An operator lowers a 15.5 kg battery into a drone, often in gloves and in poor light. A rail on each side must catch it and lead it straight down onto its plug.

- Datum: the lowest of three 4.5 mm screw holes in the flat support, 4 mm thick, the rail is fixed to. The others are 85 and 170 mm above; the support's edge is 181 mm above.
- The battery is 236 mm wide, and its side passes 4 mm from the support. Its groove is 20.6 mm wide, and its bottom lies 11.4 mm from the support.
- The groove's lower mouth flares to about 53 mm over the first 32 mm.
- When home, the battery's underside is 56 mm below the datum.
- The plug lies 130 mm ahead of the two rails. Its contacts can shift by 1.5 mm to find their sockets.
- Grit and dried chemicals get between the faces.
- 4,000 a year, one shape for both sides.

The rail rubs at every battery change, with grit in between, so I choose acetal: it slides dry and wears slowly. Injection moulding gives the tapered nose and hollow back in one shot.

In section it is 20 mm wide at the support, 19.6 mm at the sliding face because of the mould's draft, and stands 11 mm off the support. That leaves 0.4 to 0.5 mm each side and 0.4 mm at the bottom of the groove. The battery can also twist by the side gap, 118 mm out from its middle; at the plug, 130 mm ahead, that adds 0.4 × 130 / 118 = 0.4 mm. The plug sees 0.8 mm in all, within its 1.5 mm.

The nose is what the operator feels first. It rises 39 mm above the support's edge. Over its last 32 mm it narrows to 6 mm wide and 2.5 mm deep, so the flared groove finds it even when the battery comes in askew.

Solid acetal this thick would sink and warp. I core it from the back to 3 mm walls with cross ribs. Bosses at the three holes have 3.5 mm blind pilots for 4.2 x 13 tapping screws, which reach 9 mm into the rail. The pilots stop 1.3 mm short of the sliding face; a 16 mm screw would come through it. The shape is symmetrical, so one mould serves both sides.

CAD program (CadQuery, mm):

```python
"""Battery guide."""

import cadquery as cq

GUIDE_SCREWS_Z = (470, 555, 640)


def mirrored(half):
    """A closed outline from its half on the +u side."""
    return [*half, *((-u, v) for u, v in reversed(half))]


GUIDE, GUIDE_Z, GUIDE_NOSE, GUIDE_WALL = (11, 20), (450, 690), 32, 3  # its nose stands above the support, and is the first that the battery meets


def make_battery_guide():
    """x runs out to the support, whose face is x = 0; the rail is cored from there. z runs up, and the datum, the lowest screw hole, lies at z = 470."""
    (high, wide), (foot, tip), neck, inside = GUIDE, GUIDE_Z, GUIDE_Z[1] - GUIDE_NOSE, GUIDE[1] / 2 - GUIDE_WALL
    support = cq.Plane(origin=(0, 0, 0), xDir=(0, -1, 0), normal=(-1, 0, 0))
    screws = [(0, z) for z in GUIDE_SCREWS_Z]

    def ramp(under):
        points = [(1, foot), (under - high, foot), (under - high, neck), (under - 2.5, tip), (1, tip)]
        return cq.Workplane("XZ").polyline(points).close().extrude(wide, both=True)

    ribs = (
        cq.Workplane("YZ", origin=(-high, 0, 0))
        .pushPoints([*screws, (0, 512), (0, 598)])
        .rect(2 * wide, 2.6)
        .extrude(high, taper=1)
    )
    bosses = (
        cq.Workplane("YZ", origin=(-high, 0, 0))
        .pushPoints(screws)
        .circle(9 / 2)
        .extrude(high, taper=1)
    )
    cores = (
        cq.Workplane(support)
        .polyline(mirrored([(inside, foot + GUIDE_WALL), (inside, neck), (3, tip - 14)]))
        .close()
        .extrude(high, taper=1)
        .intersect(ramp(GUIDE_WALL))
        .cut(ribs)
        .cut(bosses)
    )

    points = mirrored([(wide / 2, foot), (wide / 2, neck), (3, tip)])
    profile = cq.Sketch().polygon([*points, points[0]]).vertices(">Y").fillet(2)
    holes = cq.Workplane(support).pushPoints(screws).circle(3.5 / 2).extrude(high - 1.3, taper=0.6)
    return (
        cq.Workplane(support)
        .placeSketch(profile)
        .extrude(high, taper=1)
        .intersect(ramp(0))
        .cut(cores)
        .cut(holes)
    )


result = make_battery_guide()
```
